- Upper end piece of a spring barrel in a door hinge. It turns with the hinge's flange, passes the spring's torque to it, and lets a fitter set the tension.
- Datum: underside of the flange's ear. The barrel's end lies 6 mm below on the leaf's side of the hinge and 7.8 mm on the jamb's; it is 24 mm outside, 20 mm in the bore.
- The collar is the barrel's upper bearing. On the leaf's side it also carries the door's weight, up to 315 N, from ear to barrel.
- A sleeve of 8 mm runs through on the axis.
- Torsion spring: 0.36 N·m per radian, 0.8 to 2 N·m in use, 12.1 mm inside when fully wound. Its 2.5 mm leg points up at 8.6 mm radius and ends 8.5 mm below the datum. The coils end about 15 mm below it.
- The flange's plate stands 15 to 18 mm from the axis; a 3 mm dowel can bear on its edge.
- Set by hand with a plain rod. 4,800 a year.

Everything here is round about one axis, so the collar is turned from free-cutting bar in one chucking, then slotted and cross-drilled.

The top is a rim 24 mm across and 6 mm high, which on the leaf's side fills the space between ear and barrel and carries the weight. Below it a spigot of 19.75 mm runs in the 20 mm bore. A slot 3 mm wide down the spigot's side takes the spring's leg. An arbor of 11.8 mm reaches 21 mm below the ear, far enough to centre the top coils, and stays inside them when they tighten.

Six radial holes of 3.1 mm in the rim do the setting. A rod in one winds the spring, and the dowel goes into the hole next to the flange's edge, where the spring's own load grips it. One hole is 60°, or 0.38 N·m. At 6.5 mm deep the holes stop 1.4 mm short of the 8.25 mm bore.

The part in FreeCAD (millimetres):

```python
"""Adjusting collar. Its top is at z = 0; a rod in the radial holes winds the spring."""

from math import atan2, degrees, hypot
import FreeCAD as App
import Part
from FreeCAD import Vector

BARREL = 24
BORE = 20
RUN = 0.25
CHAMFER = 0.5
SLEEVE = 8
ARBOR, ARBOR_H, COLLAR_H, COLLAR_SPIGOT_H = 11.8, 9, 6, 6
HOLES = 6
PIN_HOLE = 3.1
PIN_DEPTH = 6.5
LEAF_PIN = 33
COIL_R = 7.6
LEG_BEND = 4
LEG_SLOT = 3
LOWER_LEG = 45
SPIGOT = BORE - RUN
SLEEVE_HOLE = SLEEVE + RUN
LEG_R, LEG_LAG = hypot(COIL_R, LEG_BEND), degrees(atan2(LEG_BEND, COIL_R))
UPPER_LEG = LOWER_LEG + 2 * LEG_LAG

SPIGOT_Z = -COLLAR_H - COLLAR_SPIGOT_H
ARBOR_Z = SPIGOT_Z - ARBOR_H

slot = Part.makeCylinder(LEG_SLOT / 2, COLLAR_SPIGOT_H, Vector(LEG_R, 0, SPIGOT_Z)).fuse(
    Part.makeBox(
        BARREL / 2 - LEG_R, LEG_SLOT, COLLAR_SPIGOT_H, Vector(LEG_R, -LEG_SLOT / 2, SPIGOT_Z)
    )
)

# runs 1 mm out past the barrel
pin_hole = Part.makeCylinder(
    PIN_HOLE / 2,
    PIN_DEPTH + 1,
    Vector(BARREL / 2 - PIN_DEPTH, 0, -COLLAR_H / 2),
    Vector(1, 0, 0),
)

barrel = Part.makeCylinder(BARREL / 2, COLLAR_H, Vector(0, 0, -COLLAR_H))
spigot = Part.makeCylinder(
    SPIGOT / 2, COLLAR_SPIGOT_H - CHAMFER, Vector(0, 0, SPIGOT_Z + CHAMFER)
)
spigot_chamfer = Part.makeCone(
    SPIGOT / 2 - CHAMFER, SPIGOT / 2, CHAMFER, Vector(0, 0, SPIGOT_Z)
)
arbor = Part.makeCylinder(ARBOR / 2, ARBOR_H, Vector(0, 0, ARBOR_Z))
sleeve_hole = Part.makeCylinder(SLEEVE_HOLE / 2, -ARBOR_Z + 2, Vector(0, 0, ARBOR_Z - 1))

collar = barrel.multiFuse([spigot, spigot_chamfer, arbor]).removeSplitter()
collar = collar.cut(sleeve_hole).cut(slot)
for i in range(HOLES):
    angle = LEAF_PIN - UPPER_LEG + i * 360 / HOLES
    collar = collar.cut(pin_hole.rotated(Vector(0, 0, 0), Vector(0, 0, 1), angle))

result = collar.removeSplitter()
Part.show(result)
```
